- Guides the output shaft of a nano servo where it leaves the case, and takes its upward thrust.
- Shaft: ground hardened steel, 3.985 mm across, turning up to 100° each way at 169 rpm at most, greased.
- Load: about 200 N sideways at stall, for half a second.
- Seat: 4.6 mm H7 in aluminium, 1.3 mm deep from the gear room's ceiling to a lip.
- Gear: its face runs 0.15 mm below that ceiling and needs 0.1 mm of end play.
- Close by, a stop pin sweeps round the shaft; its inner edge is 2.38 mm from the axis. Its groove, 0.65 mm deep from the ceiling, starts 2.03 mm from the axis and opens the seat over some 210°, so only the seat's outer 0.65 mm is whole all round.
- Dust and splashes reach the outer end.
- 5,000 a year.

A plain bush suits a short, heavy load on a shaft that only swings. Phosphor bronze, 1.35 mm long with 1.2 mm of it bearing, sees 200 / (4.0 × 1.2) = 42 MPa where the seat backs its whole length. On the side of the stop pin's groove only 0.5 mm is backed, between the groove and the bush's chamfer. If that took the whole load, it would see 200 / (4.0 × 0.5) = 100 MPa. The shaft stands still at stall, and wrought phosphor bronze bears about 120 MPa at rest, so the bush holds, with little to spare.

The length is the seat's 1.3 mm plus 0.05 mm, so the thrust face stands just proud of the ceiling and leaves the gear its 0.1 mm.

The outside is 4.62 mm for a press fit. That puts it 2.31 mm from the axis, 0.07 mm inside the stop pin's path, so the wall stays at 0.31 mm. So thin a wall closes in when pressed, and a ball then sizes the bore to 4.0 mm. The remaining 0.015 mm holds grease and keeps out dirt.

It is turned in one chucking, thrust face, bore and outside together. Chamfers of 0.15 mm lead the bush into its seat and the shaft into the bush.

CAD program (CadQuery, mm):

```python
"""Top bush. Carries the output shaft, and stops under the seat's lip; z = 0 on its thrust face, and Z runs toward the lip. The bore is sized with a ball after pressing."""

import cadquery as cq

UPPER_SEAM = 13.8
MESH_FACES = [
    0.4,  # motor pinion to first gear
    0.45,  # first gear to second
    0.7,  # second gear to third
    1.3,  # third gear to fourth
    3.0,  # fourth gear to output
]
WHEEL_GAP = 0.2
STACK_PLAY = 0.1
LEVELS = [UPPER_SEAM + sum(face + WHEEL_GAP for face in MESH_FACES[1:k]) for k in range(1, len(MESH_FACES))]
WHEEL_FOOT = [LEVELS[1], *LEVELS]
WHEEL_TOP = [foot + face for foot, face in zip(WHEEL_FOOT, MESH_FACES)]
TOP_BUSH_BORE = 4.0
TOP_BUSH_D = 4.6
TOP_BUSH_TOP = 21.3
TOP_BUSH_FOOT = WHEEL_TOP[4] + STACK_PLAY
BUSH_PRESS = 0.02
THIN_LEAD_IN = 0.15

bush = (
    cq.Workplane("XY")
    .circle((TOP_BUSH_D + BUSH_PRESS) / 2)
    .extrude(TOP_BUSH_TOP - TOP_BUSH_FOOT)
    .faces(">Z")
    .edges()
    .chamfer(THIN_LEAD_IN)
    .faces("<Z")
    .workplane()
    .cskHole(TOP_BUSH_BORE, TOP_BUSH_BORE + 2 * THIN_LEAD_IN, 90)
)

result = bush
```
